Eight of these members form the top and bottom squares of the frame of an enclosed 2 m printer, which a 500 kg hoist must be able to lift; 320 are needed a year. Each spans 1800 mm between two upright steel corner plates, 100 x 100 mm with the outer corner rounded to 65 mm, whose 9 mm holes lie at (22, 22), (89, 22), (22, 89) and (73, 73) mm from the plate's inner vertex, and the next member leaves the same vertex at a right angle. Walls, seals, guide rails and brackets need M5 fixings anywhere along the member, on lines 27, 55, 89 and 120 mm from the frame's outside on the face toward the posts, and 27, 55 and 89 mm from the frame's top or bottom on the face toward the opening, while the worst-loaded member carries about 250 N of moving gantry at mid-span.

Fixings anywhere along seven lines call for continuous slots, and an extrusion brings them from the die. At 320 x 1.8 m = 576 m a year, the die pays. The section is hollow 6063-T6 with 2.2 mm walls, because the frame has to stay light enough for the hoist.

The fixing line at 120 mm lies beyond the 100 mm corner plate, so the section is 150 mm wide and 100 mm high. Its inner 50 mm would run into the next beam. Both are therefore mitred there at 45 degrees, which shortens the inner edge from 1800 to 1700 mm.

Four screw ports of 6.8 mm run through the section in line with the plate's holes. They are tapped M8, 26 mm deep, at both ends, so the beam needs no welded end plates. The slots have a 6.2 mm mouth and 3 mm lips, behind which M5 nuts slide. The outer edge is rounded to 65 mm.

The part in build123d (millimetres):

```python
"""Beam. The origin is at mid-length on the frame's outer edge, as it would be unrounded; x runs toward the opening, y toward the posts, z along the beam."""

from build123d import *

Z = Vector(0, 0, 1)
SIDES = (-1, 1)  # the beam's two ends
SIZE = 2000
HALF = SIZE / 2
PROFILE_W, PROFILE_H, PROFILE_R = 150, 100, 65
PROFILE_WALL = 2.2
PROFILE_LINE, PROFILE_LINE_R = 0.3, 10
INNER = HALF - PROFILE_H
BEAM_L = 2 * INNER
SLOT_MOUTH, SLOT_LIP, SLOT_FLOOR, SLOT_W, SLOT_BEVEL = 6.2, 3, 9.75, 16.3, 4  # slot I6
TRIM_SLOT, RAIL_SLOT, RACK_SLOT, GANTRY_SLOT = 27, 55, 89, 120  # from the profile's outer faces
PORTS = ((22, 22), (89, 22), (22, 89), (73, 73))  # M8 screw ports, from the corner's inner vertex
PORT_CORE, PORT_BOSS, PORT_TAP = 6.8, 13, 26
LOW = (Align.CENTER, Align.CENTER, Align.MIN)
CUT = Mode.SUBTRACT


def at(point, way=Z, x=None):
    """The place at a point whose z points along way."""
    return Plane(origin=point, x_dir=x, z_dir=way).location


def boss(points, way, d, length, mode=Mode.ADD):
    with Locations(*[at(p, way) for p in points]):
        Cylinder(d / 2, length, align=LOW, mode=mode)


def drill(points, way, d, depth):
    boss(points, way, d, depth, CUT)


def outline(points, radius=0):
    """A flat face through the points, its corners rounded."""
    area = sum(a[0] * b[1] - a[1] * b[0] for a, b in zip(points, [*points[1:], points[0]]))
    face = Face(Wire.make_polygon([Vector(*p) for p in (points if area > 0 else points[::-1])]))
    return face.fillet_2d(radius, face.vertices()) if radius else face


def oblong(xs, ys, radius=0):
    return outline([(xs[0], ys[0]), (xs[1], ys[0]), (xs[1], ys[1]), (xs[0], ys[1])], radius)


def rounded(face, corners):
    """The face with a radius at each of the corners (x, y, radius)."""
    for x, y, radius in corners:
        face = face.fillet_2d(radius, [face.vertices().sort_by_distance((x, y, 0))[0]])
    return face


def prism(face, plane, span, mode=Mode.ADD):
    """A face drawn on a plane, extruded between two distances from it."""
    extrude(plane.offset(span[0]) * face, amount=span[1] - span[0], dir=plane.z_dir, mode=mode)


def hollow_section(outer, wall, slots, ports, core, boss_d):
    """An extrusion's section. slots: (x, y, angle of the face's normal); ports: (x, y, angle and length of the stem to the wall)."""
    w, m = SLOT_W / 2, SLOT_MOUTH / 2
    half = [(1, m), (-SLOT_LIP, m), (-SLOT_LIP, w), (SLOT_BEVEL - SLOT_FLOOR, w), (-SLOT_FLOOR, w - SLOT_BEVEL)]
    around = [(0, w + wall), (SLOT_BEVEL - SLOT_FLOOR - 0.4 * wall, w + wall), (-SLOT_FLOOR - wall, w - SLOT_BEVEL + 0.4 * wall)]
    slot, slot_wall = [outline(side + [(a, -b) for a, b in side[::-1]]) for side in (half, around)]
    slot_places = [Location((x, y, 0), angle) for x, y, angle in slots]
    with BuildSketch() as section:
        add(outer)
        offset(outer, amount=-wall, kind=Kind.INTERSECTION, mode=CUT)
        with Locations(*slot_places):
            add(slot_wall)
        for x, y, angle, stem in ports:
            with Locations(Location((x, y, 0), angle)):
                Circle(boss_d / 2)
                Rectangle(stem, 2 * wall, align=(Align.MIN, Align.CENTER))
                Circle(core / 2, mode=CUT)
                Rectangle(boss_d / 2 + 1, core / 2, align=(Align.MAX, Align.CENTER), mode=CUT)
        with Locations(*slot_places):
            add(slot, mode=CUT)
    return section.sketch


def frame_section():
    outer = rounded(oblong((0, PROFILE_W), (0, PROFILE_H)), [(0, 0, PROFILE_R)])
    slots = [(u, PROFILE_H, 90) for u in (TRIM_SLOT, RAIL_SLOT, RACK_SLOT, GANTRY_SLOT)] + [(PROFILE_W, v, 0) for v in (TRIM_SLOT, RAIL_SLOT, RACK_SLOT)]
    ports = [(PROFILE_H - a, PROFILE_H - c, angle, stem) for (a, c), angle, stem in zip(PORTS, (60, 180, 270, 225), (13, 10, 10, 10))]
    with BuildSketch() as section:
        add(hollow_section(outer, PROFILE_WALL, slots, ports, PORT_CORE, PORT_BOSS))
        outside = PROFILE_LINE - PROFILE_LINE_R
        with Locations((outside, PROFILE_R + 3), (PROFILE_R + 3, outside), (PROFILE_H - 3, outside)):
            Circle(PROFILE_LINE_R, mode=CUT)
    return section.sketch


def tap_ports(length):
    for s in SIDES:
        drill([(PROFILE_H - a, PROFILE_H - c, s * length / 2) for a, c in PORTS], Z * -s, 8, PORT_TAP)


mitre = PROFILE_W - PROFILE_H
with BuildPart() as beam:
    extrude(frame_section(), amount=BEAM_L / 2, both=True)
    tap_ports(BEAM_L)
    for s in SIDES:  # the inner edges of two beams meet in a mitre
        prism(outline([(PROFILE_H, s * INNER), (PROFILE_W, s * INNER), (PROFILE_W, s * (INNER - mitre))]), Plane.XZ, (-PROFILE_H, 0), CUT)

result = beam.part
```
